A tracked mower carries each track outboard of a side plate. Two square tubes run across the machine and join the side plates. The weight on the tracks tries to bend each tube's ends upward. This part stiffens the joint from below, one under each tube.

Datum: x = 0 on the machine's centre line, z = 0 on the tube's underside.

- The tube is mild steel, 50.8 mm square with a 2.5 mm wall, and ends at the side plates' inner faces, x = ±370.
- Outside each side plate a bulkhead carries the track. This part stands in the bulkheads' plane, 7.8 mm to one side of the tube's middle.
- In that plane the side plate ends at z = -16.4. Below that, the nearest steel in line with this part is the bulkhead's inner edge, at x = ±374.76.
- Moment at each end: 250 N m standing, 500 N m over bumps.
- Outdoors, in wet clippings and mud.
- 400 a year.

The moment runs through the whole tube, which bears 500 N m at 67 MPa. The weak place is its joint to the side plates, where it offers only a 2.5 mm wall to weld to. A flat web under the tube makes that joint deeper.

It is laser cut from 3.04 mm S235 and welded to the tube, the side plates and the bulkheads. It runs the full 740 mm between the plates, and below them a tab at each end reaches the bulkhead, which makes it 749.52 mm long overall. At each end it is 60 mm deep, so tube and web together stand 110.8 mm high.

At 500 N m, with 55 mm between the middles of tube and web, the web's end would carry 500,000 / 55 = 9.1 kN. Over 60 × 3.04 mm that would be 50 MPa, if the whole end were held.

A straight end wouldn't be: the side plate meets only its top 16.4 mm. There the lever is 33.6 mm, and 500,000 / 33.6 = 14.9 kN over 16.4 × 3.04 mm is about 300 MPa, above the 235 MPa at which S235 yields. So each end has a tab from z = -20, just clear of the side plate, to z = -60. It runs 4.76 mm further, to x = ±374.76, and is welded to the bulkhead's edge. The tab alone carries 500,000 / 65.4 = 7.6 kN over 40 × 3.04 mm, or 63 MPa.

From x = ±374.76 to ±170 the depth tapers to 20 mm, and it stays at 20 mm across the middle. A 100 mm radius blends each change of slope. One flat profile needs no folding, and its plane continues the line of the bulkheads.

CAD program (build123d, mm):

```python
"""Cross web. Stands under a cross tube, in line with the bulkheads, and takes their moment into it.

x runs across the machine, y up from the ground. The tube's underside, z = 0 in the brief, lies at y = 284.6.
"""

from build123d import *

WEB_T = 3.04
INNER_X = 370
PLATE = 4.76  # the side plate's thickness; the bulkhead begins behind it
CROSS_TUBE = 50.8
CROSS_Z = 310


def outline(corners):
    """A closed sketch through corners (x, y) or (x, y, radius)."""
    area = sum(a[0] * b[1] - b[0] * a[1] for a, b in zip(corners, corners[1:] + corners[:1]))
    with BuildSketch() as sketch:
        Polygon(*[c[:2] for c in (corners if area > 0 else corners[::-1])], align=None)
        for x, y, radius in (c for c in corners if len(c) > 2):
            fillet(sketch.vertices().sort_by_distance((x, y, 0))[0], radius)
    return sketch.sketch


def both_halves(corners):
    """The corners of a right half, followed by their mirror image."""
    return corners + [(-c[0], *c[1:]) for c in corners[::-1]]


top = CROSS_Z - CROSS_TUBE / 2
with BuildPart() as web:
    # Below the side plate, a tab at each end reaches the bulkhead's edge
    extrude(outline(both_halves([(INNER_X - 200, top - 20, 100), (INNER_X + PLATE, top - 60), (INNER_X + PLATE, top - 20), (INNER_X, top - 20), (INNER_X, top)])), WEB_T / 2, both=True)

result = web.part
```
